In each large joint of our robot a thin wire tube turns with the output flange. I need the piece that fixes one to the other, 4,500 a year.

Zero is the output flange's front face, against which the next link is bolted hard; plus points into the joint. The flange has a round recess, 46 mm across and 2.7 deep, open in the middle, with four M3 threads on a 38 mm circle in its floor. The tube's end is 14.98 across from 0 to 2.7, then steps up to 15.88. It must run true to the flange, because an angle sensor sits on its far end, and it carries only the drag of a small bearing and of the twisting wires. Your part mustn't touch the next link. The tube must come out again from the front for service.

A flange turned in one piece with the tube would mean cutting a 46 mm bar down to 16 over its whole length. A separate disc, bonded to the tube, avoids that.

The disc is 2.5 mm thick, so it lies 0.2 below the front face and takes none of the link's clamping force. Its rim, 45.96 mm, centres it in the recess, and its 15.04 bore leaves a thin film for the adhesive. The glued band is about π × 15 × 2.5 = 118 mm², plenty for a bearing's drag.

Four countersunk M3 screws on a 38 mm circle hold it, with their heads flush; once the sensor's ring is loosened at the far end, tube and disc come out together from the front. The disc is turned from 6061-T6, parted off and countersunk.

The part in OpenSCAD (millimetres):

```openscad
// Large tube flange.
//
// z = 0 is where the joint's two axes cross. The brief's zero, the output flange's front face, lies at z = -79.5; +z points into the joint.

$fn = 96;
eps = 0.01;

SLIP = 0.04;
RELIEF = 0.2;  // of an output flange's middle and of the tube flange in it, so that the coupling bears round its screws alone

face = -79.5;

tube_end = 15;
tube_flange = 23;
tube_t = 2.5;
screw_r = 19;
screw = 3;
screw_clear = 3.4;

tube_face = face + RELIEF;
tube_seat = tube_face + tube_t;

bore = tube_end / 2 + 0.02;
rim = tube_flange - SLIP / 2;
rim_chamfer = 0.3;
bore_chamfer = 0.2;
sink_r = 1.12 * screw;

module tube_flange_profile() {
    polygon([
        [bore, tube_face],
        [rim, tube_face],
        [rim, tube_seat - rim_chamfer],
        [rim - rim_chamfer, tube_seat],
        [bore + bore_chamfer, tube_seat],
        [bore, tube_seat - bore_chamfer],
    ]);
}

// 90 degree countersink, open at z = 0 and narrowing upwards
module countersunk_hole() {
    translate([0, 0, -eps])
        cylinder(r = screw_clear / 2, h = tube_t + 2 * eps);
    translate([0, 0, -eps])
        cylinder(r1 = sink_r + eps, r2 = 0, h = sink_r + eps);
}

difference() {
    rotate_extrude()
        tube_flange_profile();
    for (a = [0:90:270])
        rotate([0, 0, a])
            translate([screw_r, 0, tube_face])
                countersunk_hole();
}
```
